- Body of a motor's optical encoder: carries its spindle, lamp and board. 20,000 a year, at up to 97 °C, IP65.
- Datum: seat on the motor's rear bracket; distances run rearward. Places (x, y) are from the axis, as seen from the motor's shaft end, y up.
- Bracket: pilot 24 h7, 4 mm long; a 3 mm pin, 2 mm proud, at (0, -39). A 16 mm coupling turns up to 3.7 mm deep.
- Four M4 screws at (±27.5, ±35) pass through cover and base. The cover seats at 5 mm and has a sealing bore 72 H8, 6.5 mm deep.
- Spindle bearings, 16 mm outside: 6.4 to 11.4 and 12.3 to 17.3 mm, bonded in.
- Glass disc, 50 mm: 19.5 to 20.5 mm. Dust and loose wires must stay off it.
- Lamp: 5.4 mm foot at 12.5 mm, centred at (22, 0), with two wires leading outward.
- Board, 68 mm across, at 23.2 mm: three M3 screws on a 59 mm circle, one at the top.

Nearly every neighbour is held from one side, so one die-casting in A380 can carry them all, and turning then brings the fits onto one axis.

The plate is 5 mm thick. A 24 H7 recess, 4.5 mm deep, centres it on the motor and makes room for the coupling. The bearings share one bore of 16.02 H6, which leaves a film for the bonding compound. The first rests on a lip of 14 mm bore.

A cast shroud of 53 mm bore stands round the disc, and clears it by at least 1 mm. It ends 0.6 mm short of the board, so shroud and board shut the disc off from the wires outside, except at the lamp's slot. Three posts for the board grow out of the same wall. The lamp sits in a 5.5 mm seat in a boss, and a slot lets its wires out through the shroud. This slot runs on to the shroud's end, so that the die can form it and the lamp goes in from the rear with its wires on. Left open, it would have a gap about 4 mm wide beside the disc, where a loose wire can get in. So polyimide tape, 10 mm wide, closes the slot from outside once the lamp is in, from 7.5 mm to the shroud's end at 22.6 mm. The lamp's wires leave through the 2.5 mm between tape and plate.

O-rings seal both joints: one in a groove in the seat, the other round a ring that enters the cover's bore by 6 mm.

The model, in CadQuery:

```python
"""Encoder base: z = 0 is its seat, rearward is -z, and y is up.

The motor's stations, such as BASE_AT and DISC_AT, count from the motor's flange face.
"""

import math
import cadquery as cq

FRAME_FRONT = -15.5
FRAME_L = 110.5
FRAME_REAR = FRAME_FRONT - FRAME_L
REAR_T = 4.5
BASE_AT = FRAME_REAR - REAR_T
BASE_T = 5
STOCK = 0.5
LEAD_IN = 0.5
REGISTER_PLAY = 0.01
COVER_PLAY = 0.08
PIN_WAY_D, PIN_WAY_DEEP = 3.3, 2.4
BASE_PIN_R = 39
GLAND_W = 2
GLAND_DEEP = 1.15
GLAND_LAND = 1.2  # from a register's shoulder to its groove
CLEAR = {3: 3.4, 4: 4.5, 5: 5.5}
REAR_BEARING, REAR_BEARING_AT = (20, 47, 14), -111.5  # 6204
REAR_BEARING_END = REAR_BEARING_AT - REAR_BEARING[2]
ENCODER_BEARING = (8, 16, 5)  # 688
ENCODER_WAVE_HIGH = 0.9
PILOT_D = 24
TONGUE_L = 3
SHAFT_END = REAR_BEARING_END - 1 - TONGUE_L
FOOT_W = 79
FOOT_H = 85
FOOT_CORNER_D = 97
COVER_SCREW_X = 27.5
COVER_SCREW_Y = 35
CUP_BORE = 72
BASE_RING_L, BASE_RING_BORE, BASE_GLAND_D = 5.5, 66, 69
POST_PCD, POST_ANGLE, POST_D, POST_TAP_DEEP = 59, 90, 6.5, 7
PILOT_RECESS = 4.5
SHROUD_BORE, SHROUD_T, SHROUD_GAP = 53, 1.7, 0.6  # with the board, and tape over its slot, it shuts the disc off from the harness
COUPLING_L = 7
COUPLING_FLOAT = 0.7
COUPLING_AT = SHAFT_END + TONGUE_L - COUPLING_FLOAT
HUB_AT = COUPLING_AT - COUPLING_L - COUPLING_FLOAT + TONGUE_L  # the tip of its tongue
ENCODER_BEARINGS_AT = [HUB_AT - 5 - k * (ENCODER_BEARING[2] + ENCODER_WAVE_HIGH) for k in (0, 1)]
ENCODER_SEAT_D, ENCODER_LIP_D, ENCODER_BOSS_D, ENCODER_BOSS_END = ENCODER_BEARING[1] + 0.02, 14, 22, -17  # the outer rings are bonded in
TRACK_R = 22
DISC_T = 1
DISC_AT = -150
LAMP_BOSS_D, LAMP_BOSS_END, LAMP_SEAT, LAMP_SEAT_D, LAMP_SLOT = 9, -16, -12.5, 5.5, 3
LAMP_WIRES_R = 31.5
ARRAY, MASK, OPTICAL_GAP = (6, 8, 1.6), (4, 5, 0.5), 0.6
ENCODER_BOARD_AT = DISC_AT - DISC_T - OPTICAL_GAP - MASK[2] - ARRAY[2]


def polar(radius, degrees):
    return radius * math.cos(math.radians(degrees)), radius * math.sin(math.radians(degrees))


def circle_of(diameter, count, start):
    return [polar(diameter / 2, start + 360 * k / count) for k in range(count)]


def corners_of(x, y):
    return [(x, y), (-x, y), (-x, -y), (x, -y)]


def lean(length, degrees):
    return length * math.tan(math.radians(degrees))


BASE_PIN = (0, -BASE_PIN_R)
POSTS = circle_of(POST_PCD, 3, POST_ANGLE)
COVER_SCREWS = corners_of(COVER_SCREW_X, COVER_SCREW_Y)


def turned(*corners):
    """An outline of (radius, z), revolved about z; a third number rounds that corner."""
    points = [c[:2] for c in corners]
    sketch = cq.Sketch().polygon([*points, points[0]])
    for c in corners:
        if len(c) == 3:
            nearest = cq.selectors.NearestToPointSelector((c[0], c[1], 0))
            sketch = sketch.reset().vertices(nearest).fillet(c[2]).reset()
    return cq.Workplane("XZ").placeSketch(sketch).revolve(360, (0, 0, 0), (0, 1, 0))


def discs(places, diameter, z):
    return cq.Workplane("XY", origin=(0, 0, z)).pushPoints(places).circle(diameter / 2)


def cut_square(width, height, corner_d):
    """A rectangle whose corners are turned off to a circle."""
    return cq.Sketch().rect(width, height).circle(corner_d / 2, mode="i").vertices().fillet(3).reset()


def register(diameter, shoulder, end, play=REGISTER_PLAY):
    """Corners of a turned register with an O-ring groove, from its shoulder to its chamfered end."""
    way, r = math.copysign(1, end - shoulder), (diameter - play) / 2
    near, far, root = shoulder + way * GLAND_LAND, shoulder + way * (GLAND_LAND + GLAND_W), diameter / 2 - GLAND_DEEP
    return [(r, shoulder), (r, near), (root, near), (root, far), (r, far), (r, end - way * LEAD_IN), (r - LEAD_IN, end)]


POST_END = ENCODER_BOARD_AT - BASE_AT
ENCODER_SEAT_FLOOR = ENCODER_BEARINGS_AT[0] - BASE_AT
BASE_SHUT_OFF = STOCK - PILOT_RECESS


def encoder_base_casting():
    joint, ring_end, ring = -BASE_T - STOCK, -BASE_T - BASE_RING_L - STOCK, BASE_RING_BORE / 2
    boss, seat, lip, pilot = ENCODER_BOSS_D / 2, ENCODER_SEAT_D / 2 - 0.3, ENCODER_LIP_D / 2 - STOCK, PILOT_D / 2 - STOCK
    shroud, shroud_end = SHROUD_BORE / 2, POST_END + SHROUD_GAP
    slant = lean(-BASE_T - shroud_end, 2.2)
    lamp = LAMP_BOSS_D / 2 + 0.3
    foot = (
        cq.Workplane("XY", origin=(0, 0, STOCK))
        .placeSketch(cut_square(FOOT_W + 0.3, FOOT_H + 0.3, FOOT_CORNER_D + 0.3))
        .extrude(joint - STOCK, taper=2)
    )
    lamp_boss = (
        cq.Workplane("XY", origin=(0, 0, -BASE_T))
        .moveTo(TRACK_R, lamp)
        .threePointArc((TRACK_R - lamp, 0), (TRACK_R, -lamp))
        .lineTo(shroud + 1, -lamp)
        .lineTo(shroud + 1, lamp)
        .close()
        .extrude(LAMP_BOSS_END + BASE_T, taper=2)
    )
    lamp_slot = (
        cq.Workplane("XY", origin=(0, 0, shroud_end))
        .center((boss + 4 + LAMP_WIRES_R) / 2, 0)
        .rect(LAMP_WIRES_R - boss - 4, LAMP_SLOT + 2 * slant)
        .extrude(-BASE_T - shroud_end, taper=2.2)
    )
    # the cover's register, the bearings' boss, the shroud with the board's posts, and the lamp's slotted boss
    return (
        foot
        .union(turned((0, joint), (CUP_BORE / 2 + STOCK + 0.2, joint), (CUP_BORE / 2 + STOCK, ring_end), (0, ring_end)))
        .cut(turned((0, ring_end), (ring, ring_end), (ring - 0.45, -BASE_T, 1), (0, -BASE_T)))
        .union(turned((0, -BASE_T), (boss + 4, -BASE_T), (boss, -BASE_T - 3.5, 2), (boss - 0.4, ENCODER_BOSS_END), (0, ENCODER_BOSS_END)))
        .union(turned((shroud - slant, -BASE_T), (shroud + SHROUD_T + slant, -BASE_T), (shroud + SHROUD_T, shroud_end), (shroud, shroud_end)))
        .union(discs(POSTS, POST_D + 1.2, -BASE_T).extrude(POST_END - STOCK + BASE_T, taper=1.7))
        .union(lamp_boss)
        .cut(lamp_slot)
        .cut(turned((0, STOCK), (pilot, STOCK), (pilot - 0.35, BASE_SHUT_OFF), (lip - 0.2, BASE_SHUT_OFF), (lip, ENCODER_SEAT_FLOOR - STOCK), (seat - 0.5, ENCODER_SEAT_FLOOR - STOCK),
                    (seat, ENCODER_BOSS_END), (0, ENCODER_BOSS_END)))
    )


def encoder_seat():
    """Corners of the bore for the encoder's two bearings, from its mouth to the lip that they rest on."""
    seat, lip = ENCODER_SEAT_D / 2, ENCODER_LIP_D / 2
    return [(seat + LEAD_IN, ENCODER_BOSS_END), (seat, ENCODER_BOSS_END + LEAD_IN), (seat, ENCODER_SEAT_FLOOR), (lip, ENCODER_SEAT_FLOOR), (lip, BASE_SHUT_OFF)]


far, ring_end = FOOT_CORNER_D / 2 + 2, -BASE_T - BASE_RING_L
gland = cq.Workplane("XY").circle((BASE_GLAND_D + GLAND_W) / 2).circle((BASE_GLAND_D - GLAND_W) / 2).extrude(-GLAND_DEEP)
base = (
    encoder_base_casting()
    # seating face and pilot recess
    .cut(turned((0, 1), (far, 1), (far, 0), (PILOT_D / 2 + LEAD_IN, 0), (PILOT_D / 2, -LEAD_IN), (PILOT_D / 2, -PILOT_RECESS), (0, -PILOT_RECESS)))
    .cut(turned((far, -BASE_T), *register(CUP_BORE, -BASE_T, ring_end, COVER_PLAY), (CUP_BORE / 2 - 1, ring_end - 1), (far, ring_end - 1)))
    .cut(turned((0, ENCODER_BOSS_END), *encoder_seat(), (0, BASE_SHUT_OFF)))
    .cut(gland)
    .cut(discs(COVER_SCREWS, CLEAR[4], 0).extrude(-2 * BASE_T))
    .cut(discs([BASE_PIN], PIN_WAY_D, 0).extrude(-PIN_WAY_DEEP))
    .cut(discs(POSTS, POST_D + 1, POST_END).extrude(-1))
    .cut(discs(POSTS, 3, POST_END).extrude(POST_TAP_DEEP))
    .cut(discs([(TRACK_R, 0)], LAMP_SEAT_D, LAMP_BOSS_END).extrude(LAMP_SEAT - LAMP_BOSS_END))
)

result = base
```
